- The fixed end of a 10 mm mainsheet is tied or spliced round this piece.
- It sits between the two legs of a steel strap, 13.2 mm apart inside, with rounded ends 13 mm wide.
- A 5 mm steel pin, headed over at both ends, passes through the legs and the piece; heading must not squeeze the legs together.
- Rope pull: 500 N, square to the pin.
- Always wet with salt water, and in the sun.
- 2,000 a year.

The rope would chafe on a bare 5 mm pin, so the piece gives it a larger, smooth seat. I make it 12.4 mm across, just inside the strap's rounded ends.

Acetal suits it: it is slippery, takes up little water and moulds cleanly. Plain acetal chalks and cracks in the sun, and would then chafe the rope, so it must be a UV-stabilised grade. The pull spreads over the pin as 500 / (5 × 13.2) = 7.6 MPa, which is low for acetal.

The length fills the 13.2 mm between the legs, so they close on the spacer when the pin is headed. The bore is 5.2 mm at the middle. Bore and outside both taper a little from the middle to the ends for the mould, and the outer edges are rounded 0.6 mm where the rope can touch them.

The part in CadQuery (millimetres):

```python
"""Becket spacer."""

import cadquery as cq

PIN_HOLE = 5.2
BECKET_IN = 6.6
SPACER_D = 12.4

spacer = (
    cq.Workplane("XZ")
    .polyline([
        (PIN_HOLE / 2, 0),
        (PIN_HOLE / 2 + 0.06, -BECKET_IN),
        (SPACER_D / 2 - 0.12, -BECKET_IN),
        (SPACER_D / 2, 0),
        (SPACER_D / 2 - 0.12, BECKET_IN),
        (PIN_HOLE / 2 + 0.06, BECKET_IN),
    ])
    .close()
    .revolve(360, (0, 0, 0), (0, 1, 0))
    .faces("|Z")
    .edges(cq.selectors.RadiusNthSelector(-1))
    .fillet(0.6)
)

result = spacer
```
